The part carries a gripping pad at one end and a piston at the other, in an air cylinder with a 10 mm stroke. Positions are in mm from the face on which the pad seats.

- Pad: 6 mm square socket, 3 deep, held by an M4 screw that needs 8 of thread.
- Guide: plastic hole 8.08 round with flats 6.08 apart; it covers 3.5 to 13.5 with the rod home and 13.5 to 23.5 with it out.
- Piston: plastic, front at 28, 7 thick, hole 5.5, sealed by a 5.5 x 1 O-ring. It must not carry the clamping force.
- Behind it: a washer 4.3 x 15 x 1.5 and an M4 nut 3.2 high, tightened to 1 N m.
- Damper: met at 40 when home.
- Loads: 98 N push, 450 N pull, 0.4 N m twist.
- Greased, 5 to 60 °C. Yearly need: 6,000.

Thread, shoulder and guide all lie on one axis, so I turn the rod from 8 mm C45 bar and nickel plate it. The two long flats and the two that square the tip are milled in one clamping, which keeps the pad level with the guide.

The long flats run 24.5 mm, 1 mm past the guide at full stroke. They end 3.5 mm before the shoulder at 28 mm, so the piston bears on a full ring: 98 N on 20.9 mm² is 4.7 MPa.

Behind the shoulder, a 5.46 mm collar is 6.98 mm long, 0.02 mm less than the piston's head. The washer therefore lands on steel. The nut's 1,250 N on about 7 mm² gives 180 MPa there, and the plastic is only nipped. The M4 stud ends at 40 mm, 0.3 mm beyond the nut, so it meets the damper first. The tip's thread is tapped 9 mm deep to give 8 mm of full thread.

CAD program (CadQuery, mm):

```python
"""Rod. z = 0 is the tool face."""

from math import radians, tan
import cadquery as cq

STROKE = 10
BARREL_L = 41.5
TOOL_D, TOOL_P, TOOL_DEPTH = 4, 0.7, 8
STUD_D = 4
STUD_CHAMFER = 0.5
TAP_LEAD = 1  # the tap runs so far past the tool thread's full depth
TOOL_DRILLED = 11.2
DRILL_POINT = 140
COVER_T = 5
SPIGOT_L = 3.5
SLEEVE_L = 5
LEAD_IN = 0.3  # length of the taper that leads the collar into the piston and its O-ring
ROD_D, ROD_FLATS, ROD_OUT = 8, 6, 3.5
TIP_L, TIP_CHAMFER, MOUTH_CHAMFER = 3, 0.5, 0.15
FLATS_SPARE = 1  # the flats end so far behind the guide at full stroke, clear of the mark that moulding leaves on the guide's end
COLLAR_D, COLLAR_PLAY, PISTON_NIP = 5.5, 0.04, 0.02  # the collar carries the piston and takes the nut's preload
REAR_WALL = 3.5
SEAL_LEAD = 20
SKIRT_L = 6
HEAD_T = 7
DAMPER_T = 3
DAMPER_SUNK = 1.5
FLOOR_Y = BARREL_L - REAR_WALL
SPIGOT_END_Y = COVER_T + SPIGOT_L
SKIRT_Y = SPIGOT_END_Y + STROKE
SHOULDER_Y = SKIRT_Y + SKIRT_L
CROWN_Y = SHOULDER_Y + HEAD_T
WASHER_Y = CROWN_Y - PISTON_NIP
DAMPER_Y = FLOOR_Y + DAMPER_SUNK - DAMPER_T
GUIDE_L = COVER_T + SLEEVE_L
FLATS_L = ROD_OUT + GUIDE_L + STROKE + FLATS_SPARE
SHANK_L, COLLAR_END, ROD_L = ROD_OUT + SHOULDER_Y, ROD_OUT + WASHER_Y, ROD_OUT + DAMPER_Y


def slope(angle):
    return tan(radians(angle))


def point_length(d):
    """Height of a drill's cone."""
    return d / 2 / slope(DRILL_POINT / 2)


def turned(*points):
    """A section of (radius, z) points, revolved about z."""
    return cq.Workplane("XZ").polyline(points).close().revolve(360, (0, 0), (0, 1))


def tapped_hole(d, pitch, tapped, drilled):
    """The room of a blind tapped hole with a chamfered mouth, from z = 0 upward."""
    core = d - pitch
    return turned((0, 0), (d / 2 + MOUTH_CHAMFER, 0), (d / 2, MOUTH_CHAMFER), (d / 2, tapped), (core / 2, tapped),
                  (core / 2, drilled), (0, drilled + point_length(core)))


tool_hole = tapped_hole(TOOL_D, TOOL_P, TOOL_DEPTH + TAP_LEAD, TOOL_DRILLED)
r, collar, stud = ROD_D / 2, (COLLAR_D - COLLAR_PLAY) / 2, STUD_D / 2

# The shank ends in a round shoulder, a collar and a stud
rod = turned((0, 0), (r - TIP_CHAMFER, 0), (r, TIP_CHAMFER), (r, SHANK_L - MOUTH_CHAMFER), (r - MOUTH_CHAMFER, SHANK_L),
             (collar, SHANK_L), (collar, COLLAR_END - LEAD_IN), (collar - LEAD_IN * slope(SEAL_LEAD), COLLAR_END), (stud, COLLAR_END),
             (stud, ROD_L - STUD_CHAMFER), (stud - STUD_CHAMFER, ROD_L), (0, ROD_L))

# Two long flats that run in the guide, and two more that square the tip
long_flats = cq.Workplane("XY").rarray(1, ROD_FLATS + ROD_D, 1, 2).rect(ROD_D, ROD_D).extrude(FLATS_L)
tip_flats = cq.Workplane("XY").rarray(ROD_FLATS + ROD_D, 1, 2, 1).rect(ROD_D, ROD_D).extrude(TIP_L)

result = rod.cut(long_flats).cut(tip_flats).cut(tool_hole)
```
